A servo motor of about 0.8 kg and 1.26 N m has to be joined to a greased planetary reducer, and the grease must stay out of the motor. From the reducer's rear face: the motor's face is 20 mm back, with a 30 mm register 2.5 mm long and four M3 screws on a 46 mm circle. The reducer's bore measures 32.8 mm over its tooth tips, and a thrust washer in it needs a stop 7.3 mm ahead; four M2.5 threads lie at ±10.5, ±16.5 mm, where the motor's face has pockets 4 mm deep. A 2.5 mm pin stands 4 mm out of the reducer's face; seen from the rear, it lies 15.5 mm left of the axis and 13 mm below it. A 17 mm hub turns at 15,000 rpm from 3.5 to 16.5 mm back, with a 10 mm shaft ahead of it, and a set screw in the hub, 8 mm back, must be reachable from above. The row pitch leaves 45 mm of height. We build 400 a year.

The loads are small, so this is a 38 mm square block of 6061, milled.

In front, a spigot of 32.76 mm centres on the ring's tooth tips and reaches 7.3 mm in, where its end stops the washer. The bore steps down from the rear: 30 mm for the motor's register, 18.5 mm around the hub, 16 mm for a 10 × 16 × 4 lip seal, and 12 mm for the shaft. The seal keeps the hub's room dry.

Four through holes take the M2.5 screws, whose heads lie in the motor's pockets. The M3 threads for the motor are 9 mm deep, and a 2.5 mm pin fixes the angle to the reducer.

Above the set screw is an M5 hole with a 10 mm countersink. A countersunk screw closes it flush.

The model, in CadQuery:

```python
"""Motor adapter.

Z runs back from the reducer's rear face, and -Y is up. A station (..._AT) is a distance behind the spindle's mounting face.
"""

import math
import cadquery as cq


def four(x, y):
    return [(x, y), (-x, y), (-x, -y), (x, -y)]


PITCH = {2: 0.4, 2.5: 0.45, 3: 0.5, 4: 0.7, 5: 0.8, 10: 1}  # ISO metric; M10 is fine
CLEARANCE = {2: 2.4, 2.5: 2.9, 3: 3.4, 4: 4.5}
DRILL_POINT = 140
REAM_STOCK, REAM_RUN_OUT = 0.2, 0.7
PILOT_PLAY, END_PLAY = 0.04, 0.1
LEAD_IN = 0.4
BODY, BODY_BEVEL = 38, 1.5
HALF = BODY / 2
TRANSDUCER_L, CASE_L, PLATE_T, REDUCER_L, ADAPTER_L = 54, 54, 8, 59, 20
CASE_AT = TRANSDUCER_L
PLATE_AT = CASE_AT + CASE_L
REDUCER_AT = PLATE_AT + PLATE_T
ADAPTER_AT = REDUCER_AT + REDUCER_L
B6003 = (17, 35, 10)
HK0509 = (5, 9, 9)  # needle bearing: one in a first-stage planet, two side by side in a second-stage one
INPUT_SEAL = (10, 16, 4)
PLANET_SHIM = (5, 10, 0.5)
PLATE_SEAT = 3  # the 6003 at the reducer's front end stands this far out of it
MODULE = 0.4
RING = 84
RING_BORE = MODULE * (RING - 2)
FIRST_FACE = HK0509[2]
SECOND_FACE = 2 * HK0509[2]
WASHER = (10, 32.4, 1)
CARRIER_AT = REDUCER_AT - PLATE_SEAT + B6003[2]  # the output carrier's bearing shoulder
WINDOW_FROM = 5
WINDOW_L = SECOND_FACE + 2 * END_PLAY
CARRIER_END = WINDOW_FROM + WINDOW_L + 3.5
MID_WASHER_AT = CARRIER_AT + CARRIER_END + END_PLAY
DISC_AT, DISC_T = MID_WASHER_AT + WASHER[2] + END_PLAY, 6  # the first carrier's front, and its thickness
FIRST_STAGE_AT = DISC_AT + DISC_T + PLANET_SHIM[2] + END_PLAY
REAR_WASHER_AT = FIRST_STAGE_AT + FIRST_FACE + 2 * END_PLAY
ADAPTER_PILOT = (RING_BORE - PILOT_PLAY, ADAPTER_AT - REAR_WASHER_AT - WASHER[2])  # diameter, length
MOTOR_PILOT_D, MOTOR_PCD = 30, 46  # the usual flange of 100 W servo motors
MOTOR_PILOT_DEPTH = 3
HUB_ROOM = (18.5, 17)  # dry: the lip seal keeps the grease out of it and of the motor
SEAL_END = HUB_ROOM[1] + INPUT_SEAL[2]
SHAFT_ROOM_D = 12
ADAPTER_HOLES, ADAPTER_HOLE_SIZE = four(10.5, 16.5), 2.5
ADAPTER_PIN, PIN_D, PIN_DEPTH = (15.5, 13), 2.5, 4.3
TAP_AT = MOTOR_PCD / 2 * math.cos(math.radians(45))
ADAPTER_TAPS, TAP_SIZE, TAP_DEPTH = four(TAP_AT, TAP_AT), 3, 9
PLUG_Z = 8
PLUG_HEAD = 10
PLUG_SIZE, PLUG_DEPTH = 5, HALF - HUB_ROOM[0] / 2 + 0.5


def point_length(d):
    return d / 2 / math.tan(math.radians(DRILL_POINT / 2))


def sink(plane, spots, outline):
    """Round cutters of the half outline (radius, depth), one at each spot of a face."""
    points = [(0, 0)] + [(r, -depth) for r, depth in outline]
    if outline[-1][0]:
        points.append((0, -outline[-1][1]))
    cutter = cq.Workplane("XZ").polyline(points).close().revolve(360, (0, 0, 0), (0, 1, 0))
    return cq.Workplane(plane).pushPoints(spots).eachpoint(cutter.val(), useLocalCoordinates=True)


front = cq.Plane(origin=(0, 0, 0), xDir=(1, 0, 0), normal=(0, 0, -1))
rear = cq.Plane(origin=(0, 0, ADAPTER_L), xDir=(1, 0, 0), normal=(0, 0, 1))

pilot = (
    cq.Workplane("XY")
    .circle(ADAPTER_PILOT[0] / 2)
    .extrude(-ADAPTER_PILOT[1])
    .faces("<Z")
    .chamfer(LEAD_IN)
)

bore = sink(rear, [(0, 0)], [
    (MOTOR_PILOT_D / 2 + LEAD_IN, 0),
    (MOTOR_PILOT_D / 2, LEAD_IN),
    (MOTOR_PILOT_D / 2, MOTOR_PILOT_DEPTH),
    (HUB_ROOM[0] / 2, MOTOR_PILOT_DEPTH),
    (HUB_ROOM[0] / 2, HUB_ROOM[1]),
    (INPUT_SEAL[1] / 2 + LEAD_IN, HUB_ROOM[1]),
    (INPUT_SEAL[1] / 2, HUB_ROOM[1] + LEAD_IN),
    (INPUT_SEAL[1] / 2, SEAL_END),
    (SHAFT_ROOM_D / 2, SEAL_END),
    (SHAFT_ROOM_D / 2, ADAPTER_L + ADAPTER_PILOT[1] + 1),
])

tap_drill = TAP_SIZE - PITCH[TAP_SIZE]
core_depth = TAP_DEPTH + 2 * PITCH[TAP_SIZE]  # how deep the tap drill's full diameter goes
taps = sink(rear, ADAPTER_TAPS, [
    (TAP_SIZE / 2, 0),
    (TAP_SIZE / 2, TAP_DEPTH),
    (tap_drill / 2, TAP_DEPTH),
    (tap_drill / 2, core_depth),
    (0, core_depth + point_length(tap_drill)),
])

reaming_drill = PIN_D - REAM_STOCK
# the front face looks forward, so its y is flipped
pin = sink(front, [(ADAPTER_PIN[0], -ADAPTER_PIN[1])], [
    (PIN_D / 2 + 0.3, 0),
    (PIN_D / 2, 0.3),
    (PIN_D / 2, PIN_DEPTH),
    (reaming_drill / 2, PIN_DEPTH),
    (reaming_drill / 2, PIN_DEPTH + REAM_RUN_OUT),
    (0, PIN_DEPTH + REAM_RUN_OUT + point_length(reaming_drill)),
])

adapter = (
    cq.Workplane("XY")
    .rect(BODY, BODY)
    .extrude(ADAPTER_L)
    .edges("|Z")
    .chamfer(BODY_BEVEL)
    .faces(">Z")
    .workplane()
    .pushPoints(ADAPTER_HOLES)
    .hole(CLEARANCE[ADAPTER_HOLE_SIZE])
    .union(pilot)
    .cut(bore)
    .cut(taps)
    .cut(pin)
    .copyWorkplane(cq.Workplane("XZ", origin=(0, -HALF, PLUG_Z)))
    .cskHole(PLUG_SIZE, PLUG_HEAD, 90, depth=PLUG_DEPTH)
)

result = adapter
```
